Job: the middle electrode of a piezo bender that steers a miniature camera. It lies between two ceramic plates and takes up to 270 V from one soldered wire. It bends with them, up to 0.15 mm at the tip, and should add next to no stiffness.

All distances are from the clamp's front edge, on the bender's centre line.
- Ceramic: 1.7 mm high from 0.8 mm behind to 0.6 mm ahead, then tapering to 0.75 mm high at 9.6 mm ahead, where it ends.
- Beyond that, insulating cheeks flare from 0.75 to 1.6 mm high at 11.2 mm, where a metal linkage begins. Keep 0.4 mm from that metal.
- Behind the clamp stands a plate 0.1 mm thick, with a slot 1.1 mm high. A ceramic tail 0.9 mm high passes through it and ends 1.35 mm behind the datum. The wire is soldered beyond that.

Ten a year, indoors.

The core must conduct, take solder and stay limp. Brass shim does all three. At 0.025 mm it lies on the neutral plane, so it hardly resists the bending. It is laser-cut flat.

Under the ceramic it has the same outline, so the plates are backed over their whole area: 1.7 mm high at the clamp, tapering to 0.75 mm.

It runs on between the cheeks to hold them in line, and ends 10.8 mm ahead of the clamp. That leaves 0.4 mm to the metal linkage. Its end is 1.0 mm high where the cheeks are about 1.4 mm, so there its edges lie some 0.2 mm inside the insulation.

At the rear, a tail 0.9 mm high passes the slot and reaches 1.9 mm behind the datum. This leaves 0.55 mm of bare brass past the ceramic, where an iron can reach.

The part in FreeCAD (millimetres):

```python
"""Bender core, drawn flat: the clamp's front edge is at x = 6.8, and ahead is -x. Heights run along y; the names in _y are places along x."""

import FreeCAD as App
import Part
from FreeCAD import Vector

frame_rear = 7.6
taper_y = 6.2
ceramic_tip_y = -2.8
root_h, tip_h, tail_h = 1.7, 0.75, 0.9
core_t = 0.025
core_tip_y, core_tip_h = -4.0, 1.0  # the core ends short of the linkage, which so stays dead
tail_y = 8.7


def both_sides(upper):
    """An outline that is symmetric about x, from its upper half, left to right."""
    return [(x, -y) for x, y in upper] + upper[::-1]


bender_edge = [(ceramic_tip_y, tip_h / 2), (taper_y, root_h / 2), (frame_rear, root_h / 2), (frame_rear, tail_h / 2)]
outline = both_sides([(core_tip_y, core_tip_h / 2), *bender_edge, (tail_y, tail_h / 2)])
thickness = core_t

points = [Vector(x, y, 0) for x, y in outline]
profile = Part.Face(Part.makePolygon(points + points[:1]))

result = profile.extrude(Vector(0, 0, thickness))
Part.show(result)
```
